The moving member of an exoskeleton's hip or knee joint takes torque from a gear cup and passes it to the leg. Heights run inward from its outer face. The bearing's inner ring lies at 11 mm, with a 55 mm bore and eight M5 threads on a 65 mm circle. The gear cup's boss, 32 mm across with a 16 mm bore, seats at 8.7 with eight M5 screws on 24 mm. A 3 mm encoder rod is pressed in on the axis with its foot at 2.4. A fixed 6 mm stop pin at 65 mm radius reaches down to 6 and must allow 120° of swing. The leg's block has a slot 10.1 mm wide and 22 deep, starting 86 mm from the axis, with an M8 bolt at 97 mm and 6 mm pins 13 mm to either side. Peak torque is 107 N·m. A 150 N sideways push acts up to 1,005 mm below the axis. 600 a year.

The sideways push decides the material. Where the tang enters the leg's slot it is 40 x 10 mm and bends the flat way: 150 N × 919 mm / 667 mm³ = 207 MPa. About half that moment reaches the row of holes, where 19 mm of width is left, and gives 218 MPa. The peak torque adds 40 MPa on edge at the slot's mouth. 6061-T6 yields at about 275 MPa, so the plate is 7075-T6.

A 148 mm disc and its tang are cut as one blank, thick enough for the 14 mm centre that carries the bearing, and milled down to 10 mm round it. Both pilots, 55 mm for the bearing and 16 mm for the cup, are milled in one set-up with the stop groove, so gear and bearing share an axis. The groove is 6.6 mm wide and 5 mm deep, and lies opposite the tang.

The bearing's screws come from outside, with heads sunk 5.4 mm so that nothing stands proud. The rod is pressed down to a floor in a stepped hole, which fixes its height. The plate is anodised.

CAD program (CadQuery, mm):

```python
"""Output plate. Its tang points to -y."""

import math
import cadquery as cq

BLOCK = 40
BLOCK_SLOT = 22
BLOCK_BOLT = 11
TANG, LINK_PIN, LINK_PINS = BLOCK_SLOT - 0.5, 6, (-13, 13)  # two spring pins beside each bolt carry the joint's torque without play
OUTPUT_BLOCK = 86
OUTPUT, OUTPUT_THICK, OUTPUT_SEAT, OUTPUT_PILOT, OUTPUT_POCKET, OUTPUT_SINK = 148, 10, 76, 3, 52, 9.5
RING_BORE = 55
RING_IN_PCD = 65
RING_SINK = 5.4
RING_Z = 11
SPLINE_Z = 30
CUP_BOSS = 32
CUP_BORE = 16
CUP_PCD = 24
CUP_BOSS_THICK = 4.3
CUP_Z = SPLINE_Z - 21.3
CUP_PILOT_TOP = CUP_Z + CUP_BOSS_THICK - 0.5
STOP_RADIUS = 65
STOP_PIN = 6
STOP_PIN_Z = 6
STOP_GROOVE = 6.6
STOP_SWEEP = 120
ROD_Z = 2.4
ROD_SEAT = 2.98
CLEAR = {3: 3.4, 4: 4.5, 5: 5.5, 6: 6.6, 8: 9}  # ISO 273 medium


def polar(radius, angle):
    return radius * math.cos(math.radians(angle)), radius * math.sin(math.radians(angle))


def boss(d, z0, z1):
    return cq.Workplane("XY", origin=(0, 0, z0)).circle(d / 2).extrude(z1 - z0)


STOP_ARC = STOP_SWEEP - 2 * math.degrees((STOP_GROOVE - STOP_PIN) / 2 / STOP_RADIUS)


# disc with its tang, blended together
length = OUTPUT_BLOCK + TANG
tang = cq.Workplane("XY").center(0, -length / 2).rect(BLOCK, length).extrude(OUTPUT_THICK)
plate = (
    boss(OUTPUT, 0, OUTPUT_THICK)
    .union(tang)
    .edges("|Z")
    .filter(lambda e: -OUTPUT / 2 < e.Center().y < -OUTPUT / 4)
    .fillet(10)
)

# ring seat and pilot
plate = plate.union(boss(OUTPUT_SEAT, OUTPUT_THICK, RING_Z)).union(
    boss(RING_BORE - 0.02, RING_Z, RING_Z + OUTPUT_PILOT).faces(">Z").edges().chamfer(0.3)
)

# pocket, with the cup's boss and pilot standing in it
plate = (
    plate.cut(boss(OUTPUT_POCKET, CUP_Z - 1, RING_Z + OUTPUT_PILOT))
    .union(boss(CUP_BOSS, CUP_Z - 1, CUP_Z))
    .union(boss(CUP_BORE - 0.02, CUP_Z, CUP_PILOT_TOP).faces(">Z").edges().chamfer(0.3))
)

# stop groove
inner, outer = STOP_RADIUS - STOP_GROOVE / 2, STOP_RADIUS + STOP_GROOVE / 2
start, end = 90 - STOP_ARC / 2, 90 + STOP_ARC / 2
groove = (
    cq.Workplane("XY", origin=(0, 0, STOP_PIN_Z - 1))
    .moveTo(*polar(inner, start))
    .threePointArc((0, inner), polar(inner, end))
    .tangentArcPoint(polar(outer, end), relative=False)
    .threePointArc((0, outer), polar(outer, start))
    .tangentArcPoint(polar(inner, start), relative=False)
    .close()
    .extrude(OUTPUT_THICK - STOP_PIN_Z + 1)
)
plate = plate.cut(groove)

# screws, from below
plate = (
    plate.faces("<Z")
    .workplane(origin=(0, 0, 0))
    .polarArray(RING_IN_PCD / 2, 0, 360, 8)
    .cboreHole(CLEAR[5], OUTPUT_SINK, RING_SINK)
)
plate = (
    plate.faces("<Z")
    .workplane(origin=(0, 0, 0))
    .polarArray(CUP_PCD / 2, 0, 360, 8)
    .hole(5)
)

# the rod is pressed down to this floor
plate = (
    plate.copyWorkplane(cq.Workplane("XY", origin=(0, 0, CUP_PILOT_TOP)))
    .pushPoints([(0, 0)])
    .cboreHole(ROD_SEAT - 0.18, ROD_SEAT, CUP_PILOT_TOP - ROD_Z - 0.6, CUP_PILOT_TOP - ROD_Z)
)

# the link block's bolt and its two pins
tang_y = -OUTPUT_BLOCK - BLOCK_BOLT
plate = (
    plate.copyWorkplane(cq.Workplane("XY", origin=(0, 0, OUTPUT_THICK)))
    .pushPoints([(0, tang_y)])
    .hole(CLEAR[8])
)
plate = (
    plate.copyWorkplane(cq.Workplane("XY", origin=(0, 0, OUTPUT_THICK)))
    .pushPoints([(x, tang_y) for x in LINK_PINS])
    .hole(LINK_PIN)
)

result = plate
```
